Light strips lie along the tops of a quadcopter's arms, above the motor leads. One of these pieces holds each end of a strip.

- Strip: a board 9 mm wide and 1.6 mm thick. Its underside runs 3.2 mm above the flat arm.
- The nearest light begins 7 mm from the strip's end and must stay uncovered.
- Two 0.9 mm leads are soldered on top, 2.2 mm from the end, and leave endwise 2 mm either side of the middle.
- Three motor leads, 1.8 mm each, pass side by side beneath the strip.
- The strip must slide in lengthwise and stop.
- A cable tie at the strip's middle takes crash loads; this piece only locates the end.
- The arm may not be drilled for it.
- 16,000 a year.

I make it a small bridge, 8.5 mm long and 11.6 mm wide, injection-moulded in ABS and stuck to the arm by its two feet. The feet are only about 1 mm wide, which is enough because the tie carries the load.

Inside, the strip slides over two small ledges and under two rails with 0.3 mm of play. Stops at the far end catch its corners and leave the middle open for the soldered leads. The roof lies 1.3 mm above the board, over leads that need 1 mm. The clip covers 6 mm of the strip, 1 mm short of the first light.

Between the ledges 7.6 mm stays free, and the three motor leads take 5.4 mm.

The ledges would be undercuts beneath the roof. Tapered windows above them let the mould's steel reach their top faces, so the mould opens straight up and down without slides.

The model, in CadQuery:

```python
"""Bridge clip. z = 0 is the strip's underside, the arm's top lies at z = -3.2, and the strip slides in from -x."""

import cadquery as cq

PLAY, LOOSE = 0.1, 0.2  # how far the stops reach up into the rails, and the strip's clearance at each side and at its end
STRIP_L = 49
STRIP_W = 9
STRIP_T = 1.6
CLIP_L, CLIP_W, CLIP_FROM, CLIP_ROOF, CLIP_ROOM, CLIP_PLAY = 8.5, 11.6, 18.5, 1, 1, 0.3
CLIP_HIGH = 3.2
CLIP_WINDOW, CLIP_WINDOW_X, CLIP_LEDGE, CLIP_LEDGE_L = 2.7, 3, 0.9, 2


def both_sides(half):
    """The corners of a right half, and their mirror images."""
    return half + [(-x, y) for x, y in half[::-1] if x]


UP = (True, True, False)
CLIP_TOP = STRIP_T + CLIP_PLAY + CLIP_ROOM + CLIP_ROOF
CLIP_INSIDE = STRIP_W / 2 + LOOSE
CLIP_SEAT = STRIP_L / 2 - CLIP_FROM + LOOSE


def clip_window(side):
    """The tapered opening over a clip's ledge."""
    small = CLIP_LEDGE_L + 0.2
    return (
        cq.Workplane("XY")
        .moveTo(CLIP_WINDOW_X, side * (CLIP_INSIDE - small / 2))
        .rect(small, small)
        .workplane(offset=CLIP_TOP + 0.1)
        .moveTo(CLIP_WINDOW_X, side * (CLIP_INSIDE - CLIP_WINDOW / 2))
        .rect(CLIP_WINDOW, CLIP_WINDOW)
        .loft(ruled=True)
    )


lift = CLIP_HIGH

under_roof, rail = CLIP_TOP - CLIP_ROOF, CLIP_INSIDE - CLIP_LEDGE
clip = (
    cq.Workplane("YZ")
    .polyline(both_sides([(CLIP_W / 2 - 0.1, CLIP_TOP), (CLIP_W / 2, -lift), (CLIP_INSIDE + 0.05, -lift),
                          (CLIP_INSIDE, STRIP_T + CLIP_PLAY), (rail, STRIP_T + CLIP_PLAY), (rail - 0.05, under_roof)]))
    .close()
    .extrude(CLIP_L)
    .edges("|X")
    .edges(">Z")
    .fillet(0.4)
)
for side in (-1, 1):
    clip = clip.cut(clip_window(side))
for side in (-1, 1):
    y = side * (CLIP_INSIDE - CLIP_LEDGE / 2 + 0.2)
    ledge = cq.Workplane("XY", origin=(CLIP_WINDOW_X, y, -1)).box(CLIP_LEDGE_L, CLIP_LEDGE + 0.4, 1, centered=UP)
    stop = cq.Workplane("XY", origin=((CLIP_SEAT + CLIP_L) / 2, y, 0)).box(
        CLIP_L - CLIP_SEAT, CLIP_LEDGE + 0.4, STRIP_T + CLIP_PLAY + PLAY, centered=UP
    )
    clip = clip.union(ledge).union(stop)

result = clip
```
